On one side of a robot's elbow, the bearing's cap lies deep inside a round boss. Dust and product would collect there. Close the opening.

Datum is the boss's end face, which is machined flat. The recess is 160 mm across. The boss itself tapers to about 178 mm there, which leaves a rim some 9 mm wide. The cap's screw heads reach to 36.6 mm below the face. The cover carries no load beyond its own weight and a knock from a passing sleeve. It is wiped down and splashed, and it comes off only when the bearing is serviced, perhaps every few years. The boss is painted aluminium. One per robot, 300 a year.

A 9 mm rim leaves little room for screws, and the cover rarely comes off, so it is a plain lid bedded in soft sealant and prised off when needed.

It is turned from both sides in 6061-T6, which suits a round part with no load and matches the boss against corrosion. The lid is 176 mm across, just inside the boss's edge, and stands 4 mm proud. A chamfer of 1.5 mm under its rim gives a blade a place to start.

A spigot 10 mm long and 159.7 mm across centres it in the 160 mm recess and gives the sealant a second face. The spigot is hollowed to 148 mm to save weight, which leaves a ring of about 6 mm and a 5 mm lid. It ends 26.6 mm short of the screw heads.

CAD program (build123d, mm):

```python
"""Elbow cover. The boss's end face lies at z = 186, and z points out of the recess."""

from build123d import *

LEAD = 0.8                                     # lead-in of bores, seats and spigots
ELBOW_OUT = 186
ELBOW_RECESS = 160
ELBOW_COVER_T = 4


def half_section(profile):
    """(diameter, z) corners, with a chamfer as a third number, as (radius, z) points."""
    spots, points = [Vector(p[0] / 2, p[1]) for p in profile], []
    for i, p in enumerate(profile):
        ends = (spots[i - 1], spots[(i + 1) % len(spots)])
        points += [spots[i] + (end - spots[i]).normalized() * p[2] for end in ends] if len(p) == 3 else [spots[i]]
    return [(p.X, p.Y) for p in points]


def turned(*profile):
    """A round body about Z from the corners of its half section."""
    with BuildPart() as body:
        with BuildSketch(Plane.XZ):
            Polygon(*half_section(profile), align=None)
        revolve(axis=Axis.Z)
    return body.part


ELBOW_COVER = [(0, ELBOW_OUT - 1), (ELBOW_RECESS - 12, ELBOW_OUT - 1), (ELBOW_RECESS - 12, ELBOW_OUT - 10), (ELBOW_RECESS - 0.3, ELBOW_OUT - 10, LEAD), (ELBOW_RECESS - 0.3, ELBOW_OUT), (176, ELBOW_OUT, 1.5),
               (176, ELBOW_OUT + ELBOW_COVER_T, 1), (0, ELBOW_OUT + ELBOW_COVER_T)]

result = turned(*ELBOW_COVER)
```
